This is the plate by which a 14 kg gripper, with a 19 kg box, hangs from a palletising robot. 60 are needed a year, and tools get moved between robots.

Angles are counted from +x, seen from above.
- Above: an adapter plate with a spigot for a 56 H7 bore. On a 125 mm circle, M10 bolts come from above at 60°, 150°, 240° and 330°. Its 18 mm pin may sit at 15°, 105°, 195° or 285°; at 285° a radial M6 screw must lock it.
- Below: a round neck of 98 mm outside diameter. Four M6 screws at x ±16, y ±34 stand 6.5 mm out of its end face, and a 6 mm dowel at x 0, y −41 stands 6 mm out.
- Load: 490 N pull and about 50 N·m.
- Keep the mass down.

The M10 threads are used each time the tool changes robots, and they are only about 9 mm long. Aluminium threads would wear there, so I take stainless 303, which also turns well and needs no coating.

The disc is 160 mm across and 16 mm thick, turned with its bore and a 3 mm recess that centres the neck. The dowel fixes the angle. The four M6 threads are blind from below, so the mounting face stays clean. Each screw carries about 500 N at most, or 25 MPa on its 20 mm².

Steel is heavy, so a 6 mm deep ring is turned out of the underside between 51 and 74 mm radius, which saves about 0.4 kg. It leaves 10 mm at the bolt circle, 9 mm of it M10 thread below the countersink, and full thickness at the rim. The locking screw's hole comes in from the rim at half thickness and breaks into the pin hole at 285°.

The part in OpenSCAD (millimetres):

```openscad
// Robot flange.

$fn = 96;

NECK_D = 98;
FLANGE_D = 160;
FLANGE_T = 16;
FLANGE_BORE = 56;
FLANGE_PCD = 125;
FLANGE_TURN = 15;
FLANGE_LARGE = 18;
FLANGE_SMALL = 10;
FLANGE_SINK = 12;
FLANGE_RECESS = 3;
FLANGE_SCREWS = [for (x = [-16, 16], y = [-34, 34]) [x, y]];
FLANGE_DOWEL = [0, -41];
FLANGE_RELIEF = [51, 74, 6];  // inner radius, outer radius, depth
PITCH = 1;  // M6
DRILL_POINT = tan(20);
LEAD_IN = 0.4;
SLIP = 0.03;

FLANGE_WEB = FLANGE_T - FLANGE_RELIEF[2];
FLANGE_RIM_SINK = 8.5;
FLANGE_EDGE = 0.8;
FLANGE_SEAT_D = NECK_D + 0.08;

eps = 0.01;

// All holes start at the origin and go in along +z.

module through(d, depth) {
    translate([0, 0, -eps])
        cylinder(d = d, h = depth + 2 * eps);
}

module sink(d) {
    translate([0, 0, -eps])
        cylinder(r1 = d / 2 + eps, r2 = 0, h = d / 2 + eps);
}

module lead_in(d) {
    translate([0, 0, -eps])
        cylinder(r1 = d / 2 + LEAD_IN + eps, r2 = d / 2, h = LEAD_IN + eps);
}

// A blind hole with the deeper, pointed hole of the drill that goes ahead of a tap or a reamer.
module blind(d, depth, pilot_d, pilot_depth) {
    rotate_extrude()
        polygon([
            [0, -eps],
            [d / 2, -eps],
            [d / 2, depth],
            [pilot_d / 2, depth],
            [pilot_d / 2, pilot_depth],
            [0, pilot_depth + pilot_d / 2 * DRILL_POINT]
        ]);
}

// A thread for a screw that goes in so far.
module tapped(d, screw) {
    depth = screw + 1.5 * PITCH + 0.1;
    blind(d, depth, d - PITCH, depth + 1.5 * PITCH + 0.2);
}

module reamed(d, depth) {
    blind(d, depth, round((d - 0.2) * 10) / 10, depth + 0.7);
    lead_in(d);
}

module flange_body() {
    r = FLANGE_D / 2;
    bore = FLANGE_BORE / 2;
    seat = FLANGE_SEAT_D / 2;
    rotate_extrude($fn = 360)
        polygon([
            [seat + FLANGE_EDGE, 0],
            [FLANGE_RELIEF[0], 0],
            [FLANGE_RELIEF[0], FLANGE_RELIEF[2]],
            [FLANGE_RELIEF[1], FLANGE_RELIEF[2]],
            [FLANGE_RELIEF[1], 0],
            [r - FLANGE_EDGE, 0],
            [r, FLANGE_EDGE],
            [r, FLANGE_T - FLANGE_EDGE],
            [r - FLANGE_EDGE, FLANGE_T],
            [bore + FLANGE_EDGE, FLANGE_T],
            [bore, FLANGE_T - FLANGE_EDGE],
            [bore, FLANGE_RECESS],
            [seat, FLANGE_RECESS],
            [seat, FLANGE_EDGE]
        ]);
}

module flange_holes() {
    for (k = [0 : 7])
        rotate([0, 0, FLANGE_TURN + 45 * k])
            translate([FLANGE_PCD / 2, 0, FLANGE_T])
                rotate([180, 0, 0])
                    if (k % 2 == 0) {
                        through(FLANGE_LARGE, FLANGE_WEB);
                        lead_in(FLANGE_LARGE);
                    } else {
                        through(FLANGE_SMALL, FLANGE_WEB);
                        sink(FLANGE_SINK);
                    }

    for (at = FLANGE_SCREWS)
        translate([at[0], at[1], FLANGE_RECESS])
            tapped(6, 6.5);

    translate([FLANGE_DOWEL[0], FLANGE_DOWEL[1], FLANGE_RECESS])
        reamed(6 + SLIP, 7);
}

// to lock the adapter's pin
module flange_rim_hole() {
    rotate([0, 0, FLANGE_TURN - 90])
        translate([FLANGE_D / 2, 0, FLANGE_T / 2])
            rotate([0, -90, 0]) {
                through(6, (FLANGE_D - FLANGE_PCD) / 2 - 6);
                sink(FLANGE_RIM_SINK);
            }
}

difference() {
    flange_body();
    flange_holes();
    flange_rim_hole();
}
```
